The robot's tower is a formed ABS shell, 2.6 mm thick. Its rear slope has a service opening, closed by a metal cover with eight M3 screws that technicians undo again and again. The plastic can't hold those threads. We want a part inside the shell that does, and that also keeps the opening's edge straight so the foam gasket seals.

Datum: middle of the slope, y upward. Screws: x = -114, 0 and 114 at y = -76; ±96 at y = 0; -77, 0 and 77 at y = 76. The shell has 4 mm holes there. Its opening follows the outline of the outer screws, 9 mm inside it. The shell's inner face is flat for 8 mm outside that outline.

The gasket's foam is pressed from 1.5 to 1 mm. We build 60 towers a year.

Eight loose nuts would hold the screws, but they wouldn't stiffen the opening. One flat ring does both jobs.

It is laser-cut from 2 mm 5052 aluminium and bonded to the inside of the shell. The holes are 4.2 mm, for M3 clinch nuts, so the threads are steel and can be used for years.

The ring follows the trapezium of the screws and is 14 mm wide: 6 mm outside their line, within the flat area, and 8 inside. That leaves at least 3.4 mm of metal beyond each hole and a broad band for the adhesive. Its opening is 1 mm larger all round than the shell's, so the metal edge stays hidden behind the plastic and glue has somewhere to go.

Outside, it measures 240 mm across the foot and 164 in height. The corners are rounded to 6 mm.

The part in build123d (millimetres):

```python
"""Cover frame. Bonded inside the service opening."""

from build123d import *

Z = Vector(0, 0, 1)
CLINCH_HOLE = {3: 4.2, 4: 5.4, 5: 6.4}
SKIN = 2
COVER_SCREWS = [(-114, -76), (0, -76), (114, -76), (-96, 0), (96, 0), (-77, 76), (0, 76), (77, 76)]


def inset(points, by, closed=False):
    """The polyline moved to its left."""
    p = [Vector(q) for q in points]
    normals = [Z.cross(b - a).normalized() for a, b in zip(p, p[1:] + p[:closed])]
    pairs = zip([normals[-1 if closed else 0], *normals], [*normals, normals[-1]])
    return [tuple(q + (m + n) * by / (1 + m.dot(n)))[:2] for q, (m, n) in zip(p, pairs)]


def outline(points, r=0):
    with BuildSketch() as shape:
        Polygon(*points, align=None)
        if r:
            fillet(shape.vertices(), r)
    return shape.sketch


def pegs(d, points, z0, z1, plane=Plane.XY, mode=Mode.ADD):
    with Locations(*[plane.location * Pos(x, y, (z0 + z1) / 2) for x, y in points]):
        Cylinder(d / 2, z1 - z0, mode=mode)


def holes(d, points, z0=-1000, z1=1000, plane=Plane.XY):
    pegs(d, points, z0, z1, plane, Mode.SUBTRACT)


def cover_outline(by):
    (x0, y0), (x1, y1) = COVER_SCREWS[2], COVER_SCREWS[-1]
    return outline(inset([(-x0, y0), (x0, y0), (x1, y1), (-x1, y1)], by, True), 6)


with BuildPart() as frame:
    extrude(cover_outline(-6), -SKIN)
    extrude(cover_outline(8), -SKIN, mode=Mode.SUBTRACT)
    holes(CLINCH_HOLE[3], COVER_SCREWS)

result = frame.part
```
